We need the bottom end of a pressurised holder for a glue cartridge. It closes the holder's tube, supports the cartridge and is gripped by the machine's head.

Heights are from the underside of the head's clamp:
- The clamp is a split ring of 55 mm bore, from 0 to 20 mm. Its screws get only 1 N m, so it should not have to carry the weight by friction alone.
- The tube, 51 mm in bore, has a male M55 × 1.5 thread 22 mm long. Its end stands at 24 mm.
- The cartridge is 49.5 mm in diameter, and its flat end stands at 3 mm.
- The outlet fitting comes from below with a male M20 × 1 thread 6.5 mm long. Its 23 mm shoulder seats at −4 mm.

Air fills the holder and must be held at 9 bar. The tube and the outlet fitting are set in the foot with thread sealant. Indoor use, with glue spills. 300 a year.

All the interfaces are round and share an axis, so I turn the foot from 6061-T6 bar and anodise it black.

The neck is 54.9 mm in diameter and 20 mm high, which lets it enter the 55 mm clamp after anodising. Above it the cup widens to 59 mm, and that step rests on the clamp and carries the weight. The cup is 20 mm deep and ends in a shoulder at 24 mm for the tube. Just above the shoulder, a groove 55.5 mm in diameter and 4 mm wide lets the threading tool run out, which leaves 16 mm of M55 × 1.5 thread. Without the groove, the last two pitches or so, 3 mm, couldn't be turned to their full depth, and the tube would stop about that far short of its seat. The wall around the groove is 1.75 mm thick and sees about 0.9 × 27.75 / 1.75 = 14 MPa at 9 bar.

Below the shoulder, a 51 mm bore clears the cartridge by 0.75 mm all round and leaves a neck wall of 1.95 mm. That is thin, which is why the clamp's screws must stay at 1 N m.

The floor is 3 mm thick. The thin neck can't hold its rim stiffly, so I count it as a plate that rests freely there: it sees about 1.24 × 0.9 × 25.5² / 3² = 81 MPa at 9 bar, a third of the alloy's yield strength of 240 MPa. A 26 mm boss, 4 mm deep, gives the M20 × 1 thread 7 mm of length and the fitting a seat.

The part in CadQuery (millimetres):

```python
"""Holder foot."""

import cadquery as cq

HOLDER_Z = 453
HOLDER_CLAMP = (66, 20)
NECK_D = 55
NECK_PLAY = 0.1  # off the neck's diameter, so that it enters the clamp after anodising
NECK_R = (NECK_D - NECK_PLAY) / 2
CARTRIDGE_L = 215
CARTRIDGE_PROUD = 17
HOLDER_CAP_D = 59
HOLDER_FOOT_H = 24
HOLDER_FLOOR = 3
FOOT_BOSS = (26, 4)
CARTRIDGE_Z = HOLDER_Z + HOLDER_FLOOR
TUBE_D = 55
TUBE_BORE = 51
TUBE_ZS = (477, CARTRIDGE_Z + CARTRIDGE_L - CARTRIDGE_PROUD)
TUBE_GROOVE = (55.5, 4)  # diameter and width; the threading tool runs out here, so that the tube reaches its seat
ADAPTER_STUD = (20, 6.5)

TUBE_R = TUBE_D / 2
CAP_R = HOLDER_CAP_D / 2
FOOT_TOP, FOOT_SEAT, NECK_H = HOLDER_CLAMP[1] + HOLDER_FOOT_H, TUBE_ZS[0] - HOLDER_Z, HOLDER_CLAMP[1]
FOOT_OUTSIDE = [(FOOT_BOSS[0] / 2 - 0.5, -FOOT_BOSS[1]), (FOOT_BOSS[0] / 2, 0.5 - FOOT_BOSS[1]), (NECK_R, 0), (NECK_R, NECK_H),
                (CAP_R - 0.5, NECK_H), (CAP_R, NECK_H + 0.5), (CAP_R, FOOT_TOP - 0.5), (CAP_R - 0.5, FOOT_TOP)]
FOOT_INSIDE = [(TUBE_R, FOOT_TOP), (TUBE_R, FOOT_SEAT + TUBE_GROOVE[1]), (TUBE_GROOVE[0] / 2, FOOT_SEAT + TUBE_GROOVE[1]), (TUBE_GROOVE[0] / 2, FOOT_SEAT), (TUBE_BORE / 2, FOOT_SEAT), (TUBE_BORE / 2, HOLDER_FLOOR), (ADAPTER_STUD[0] / 2, HOLDER_FLOOR), (ADAPTER_STUD[0] / 2, -FOOT_BOSS[1])]

foot = (
    cq.Workplane("XZ")
    .polyline(FOOT_OUTSIDE + FOOT_INSIDE)
    .close()
    .revolve(360, (0, 0, 0), (0, 1, 0))
)

result = foot
```
